This gear turns the vertical feed screw of a machine tool, inside a closed room of 166 mm diameter round the screw. Taking the inner-ring face of the screw's upper bearing as zero, the screw offers a 40 mm seat up to 43 mm with a 12 × 8 × 36 mm key centred at 23 mm, then a lock nut that must clamp the bearings through the gear; the bearing's fixed housing, 100 mm across, ends 1 mm below zero. Its mate has 50 teeth of module 3 between 3 and 31 mm, on an axis 150 mm away, and turns at the same speed, up to 54 rpm, with 8.3 N m from the motor through a 32:1 worm; 30 gears a year.

Equal speeds at 150 mm centres give this gear 50 teeth of module 3 as well, 28 mm wide to match its mate.

Before losses the torque is 8.3 × 32 = 266 N m, or 3.5 kN at the pitch circle. Tooth bending is about 3,500 / (28 × 3 × 0.41) = 102 MPa, which C45 carries. The teeth are hobbed and then hardened against wear.

The 58 mm hub is longer than the teeth, for three reasons:
- Below, it stands 3 mm proud and rests on the bearing's inner ring, so the teeth turn 4 mm clear of the fixed housing.
- Above, it reaches 44 mm, 1 mm past the seat, so the lock nut presses on the gear and not on the screw's step.
- The 36 mm key would not fit within the 28 mm of the teeth.

The keyway is broached right through, and the 40 mm bore is ground so that the teeth run true.

CAD program (build123d, mm):

```python
"""Screw gear. Its teeth start at z = 0, which is 3 mm above the face of the bearing's inner ring."""

import math
from build123d import *

ARBOR_D = 31.75
FEED_WHEEL = (4, 32, 28, 128)
FLANK = math.tan(math.radians(20))
INDEX_MODULE = 3
TOP_GEAR = 50
GEAR_W = 28
SHAFT_D = 40
SPUR_BACKLASH = 0.1
WHEEL_SEAT = (60.08, FEED_WHEEL[2] / 2)  # a feed worm wheel is shrunk on it
KEYS = {28: (8, 7, 4, 3.3), 30: (8, 7, 4, 3.3), 38: (10, 8, 5, 3.3), 40: (12, 8, 5, 3.3), 60: (18, 11, 7, 4.4), 70: (20, 12, 7.5, 4.9),
        ARBOR_D: (6.35, 6.35, 3.5, 3.1), WHEEL_SEAT[0]: (10, 8, 5, 3.3)}  # DIN 6885: wide, high, deep in shaft and in hub
SLIP = 0.02
X, Y, Z = Vector(1, 0, 0), Vector(0, 1, 0), Vector(0, 0, 1)
CUT = Mode.SUBTRACT


def frame(at=(0, 0, 0), way=Z, across=None):
    """A place at a point, with its z along way."""
    way = Vector(way)
    return Plane(origin=at, z_dir=way, x_dir=across or (Y if abs(way.X) > 0.9 else X - way * way.X)).location


def polar(r, degrees):
    return r * math.cos(math.radians(degrees)), r * math.sin(math.radians(degrees))


def span(half, middle=0):
    return middle - half, middle + half


def block(xs, ys, zs, r=0, along=Axis.Z, mode=Mode.ADD):
    """A box between limits; r rounds its edges along one axis, or all of them."""
    xs, ys, zs = sorted(xs), sorted(ys), sorted(zs)
    box = Solid.make_box(xs[1] - xs[0], ys[1] - ys[0], zs[1] - zs[0], Plane((xs[0], ys[0], zs[0])))
    add(box.fillet(r, box.edges().filter_by(along) if along else box.edges()) if r else box, mode=mode)


def barrel(axis, centres, d, ends, mode=Mode.ADD):
    """Round bosses or bores along an axis; a centre is (y, z), (x, z) or (x, y)."""
    a, b = sorted(ends)
    spots = [{"x": (a, u, v), "y": (u, a, v), "z": (u, v, a)}[axis] for u, v in (centres if isinstance(centres, list) else [centres])]
    add([Solid.make_cylinder(d / 2, b - a, Plane(frame(p, {"x": X, "y": Y, "z": Z}[axis]))) for p in spots], mode=mode)


def outline(corners, plane=Plane.XY):
    """A sketch through corners (u, v) or (u, v, radius)."""
    with BuildSketch(plane) as sketch:
        turn = sum(p[0] * q[1] - q[0] * p[1] for p, q in zip(corners, corners[1:] + corners[:1]))
        Polygon(*[c[:2] for c in (corners if turn > 0 else corners[::-1])], align=None)
        for u, v, r in (c for c in corners if len(c) == 3):
            fillet(sketch.vertices().sort_by_distance((u, v, 0))[0], r)
    return sketch.sketch


def turned(profile, place=Location(), mode=Mode.ADD):
    """A profile (radius, z), revolved about the z of a place."""
    add(revolve(outline(profile, Plane.XZ), Axis.Z, mode=Mode.PRIVATE).moved(place), mode=mode)


def stepped(start, steps, bore=0, place=Location(), mode=Mode.ADD, edge=1, lead=0):
    """Diameters (d, up to z) from start on, with a chamfer at both ends and a lead-in at each shoulder."""
    edge, points = edge if mode == Mode.ADD else 0, []
    for k, (d, end) in enumerate(steps):
        begin = steps[k - 1][1] if k else start
        first = edge if k == 0 else lead * (steps[k - 1][0] < d)
        last = edge if k == len(steps) - 1 else lead * (steps[k + 1][0] < d)
        points += [(d / 2 - first, begin), (d / 2, begin + first), (d / 2, end - last), (d / 2 - last, end)]
    turned(list(dict.fromkeys([(bore / 2, start), *points, (bore / 2, steps[-1][1])])), place, mode)


def keyed_bore(d, ends, play=0):
    barrel("z", (0, 0), d + play, ends, CUT)
    block((0, d / 2 + KEYS[d][3]), span((KEYS[d][0] + SLIP + play) / 2), ends, mode=CUT)


def flank(module, teeth, backlash, over=1.0):
    """An involute of 20 degrees from root to tip, as (radius, half the tooth's angle)."""
    pitch_r = module * teeth / 2
    base, root, tip = pitch_r / math.hypot(1, FLANK), pitch_r - 1.25 * module, pitch_r + over * module
    involute = lambda r: math.tan(math.acos(base / r)) - math.acos(base / r)
    low, thick = max(base, root), module * math.pi / 2 - backlash
    half = lambda r: math.degrees(thick / 2 / pitch_r + involute(pitch_r) - involute(r))
    return root, [(r, half(r)) for r in (low + (tip - low) * f for f in (0, 0.1, 0.3, 0.6, 1))]


def toothed(module, teeth, backlash):
    """The section of a gear."""
    root, side = flank(module, teeth, backlash)
    edges, foot = [], side[0][1]
    for a in (360 * k / teeth for k in range(teeth)):
        up, down = [polar(r, a - h) for r, h in side], [polar(r, a + h) for r, h in side[::-1]]
        edges += [Edge.make_spline([Vector(p) for p in up]), Edge.make_three_point_arc(up[-1], polar(side[-1][0], a), down[0]), Edge.make_spline([Vector(p) for p in down]),
                  Edge.make_three_point_arc(polar(root, a + foot), polar(root, a + 180 / teeth), polar(root, a + 360 / teeth - foot))]
        if side[0][0] > root:
            edges += [Edge.make_line(polar(root, a - foot), up[0]), Edge.make_line(down[-1], polar(root, a + foot))]
    return Face(Wire(edges))


SCREW_GEAR_L = 44

with BuildPart() as gear:
    extrude(toothed(INDEX_MODULE, TOP_GEAR, SPUR_BACKLASH), GEAR_W, dir=Z)
    stepped(-3, [(58, SCREW_GEAR_L - 3)])
    keyed_bore(SHAFT_D, (-3, SCREW_GEAR_L))

result = gear.part
```
